When a desk lid reaches upright, a stay rod on each side stops it. You are designing the bracket that ties the left rod to the lid. Datum is the hinge line, projected onto the lid's underside. The rod's eye is centred 35 mm from it and 16 mm off the underside, in a plane 11.5 mm inboard of the tray's end panel. A 4 mm plate covers that panel near the lid's path, so stay clear of it.

The eye turns on a bought rivet: shoulder 6 mm across and 3 mm long, shank 5 mm, grip 4 mm. The lid is 18 mm thick, solid ash up to 45.5 mm from the hinge line and plywood beyond, and its upper face must stay whole. The rod pulls mostly toward the hinge, with 1,630 N when someone leans on the lid and about 2,500 N if they push at a corner. 4,000 a year.

The pull is off the lid's face and off to one side, so the bracket needs a long foot. It is 4 mm S420MC steel, laser cut and bent once, with a foot of 78 x 28 mm and an ear turned up along the outboard edge.

Two M6 screws go into inserts 28 and 87 mm from the hinge line, one in the ash and one in the plywood. The pull tips the bracket about its hinge-side end, and the far screw resists with a 68 mm lever: about 450 N at 1,630 N of pull.

The ear is about 25 mm wide at its root and tapers to a 6.5 mm radius round the 5.1 mm rivet hole. Beside the hole, 1,630 N over 32 mm² is 52 MPa. The weak place is the flat foot between ear and far screw: 450 N x 39 mm over 75 mm³ is about 235 MPa, where mild steel yields. In the corner push the far screw's pull rises to 690 N and the stress to 360 MPa, half as much again as mild steel's yield, and the near screw has only a 9 mm lever to help with. Hence S420MC, which yields at 420 MPa, 60 MPa above that stress, and at this thickness still takes the bend's 4 mm inner radius. The foot has to be tested, above all for the corner push, as the sum leaves out the sideways bending from the ear's place at the edge. The finish is powder coat, with the rivet hole plugged while it is sprayed: 0.06 mm on the hole's wall would leave 4.98 mm for the 5 mm shank.

CAD program (OpenSCAD, mm):

```openscad
/*
Left stay bracket, of S420MC steel. Foot on z = 0; the ear is bent up along the edge that lies toward side * y.

x = 0 is at the rod's eye, 35 mm from the hinge line, and x runs away from the hinge; z runs off the lid's underside.
*/

$fn = 96;

CLEAR_6 = 6.6;
FITTING_T = 4;
BRACKET_X = [19, 97];
BRACKET_W = 28;
BRACKET_SCREW_X = [28, 87];
EAR_X = 35;
EAR_H = 16;
EAR_R = 6.5;
EAR_SLOPE = 32;
PIN_HOLE = 5.1;

side = 1;

root = 2 * FITTING_T;
apex = EAR_H + EAR_R / sin(EAR_SLOPE);
half = (apex - root) * tan(EAR_SLOPE);

eps = 0.01;

module bracket_foot() {
    linear_extrude(FITTING_T)
        difference() {
            translate([(BRACKET_X[0] + BRACKET_X[1]) / 2 - EAR_X, 0])
                offset(r = 2.5)
                    offset(delta = -2.5)
                        square([BRACKET_X[1] - BRACKET_X[0], BRACKET_W], center = true);
            for (x = BRACKET_SCREW_X)
                translate([x - EAR_X, 0])
                    circle(d = CLEAR_6);
        }
}

// Section in y and z: quarter turn from the edge of the foot up to the root of the ear, then straight up.
module bracket_bend() {
    y = BRACKET_W / 2;
    r_out = 2 * FITTING_T;
    r_in = FITTING_T;
    top = EAR_H + EAR_R + 1;
    step = 360 / $fn;
    polygon(concat(
        [[y - eps, 0]],
        [for (a = [0 : step : 90]) [y + r_out * sin(a), r_out - r_out * cos(a)]],
        [[y + r_out, top], [y + r_in, top]],
        [for (a = [90 : -step : 0]) [y + r_in * sin(a), r_out - r_in * cos(a)]],
        [[y - eps, r_out - r_in]]
    ));
}

// Outline in x and z: the full width of the bend, and the ear from the end of its bend up, with its pin hole.
module bracket_ear(root, half) {
    difference() {
        union() {
            translate([-half, -eps])
                square([2 * half, root + eps]);
            hull() {
                polygon([[-half, root], [half, root], [0, EAR_H]]);
                translate([0, EAR_H])
                    circle(r = EAR_R);
            }
        }
        translate([0, EAR_H])
            circle(d = PIN_HOLE);
    }
}

module bracket() {
    bracket_foot();
    intersection() {
        rotate([90, 0, 90])
            linear_extrude(2 * half + 2, center = true)
                bracket_bend();
        translate([0, BRACKET_W / 2 + 2 * FITTING_T + 1, 0])
            rotate([90, 0, 0])
                linear_extrude(2 * FITTING_T + 2)
                    bracket_ear(root, half);
    }
}

if (side > 0)
    bracket();
else
    mirror([0, 1, 0])
        bracket();
```
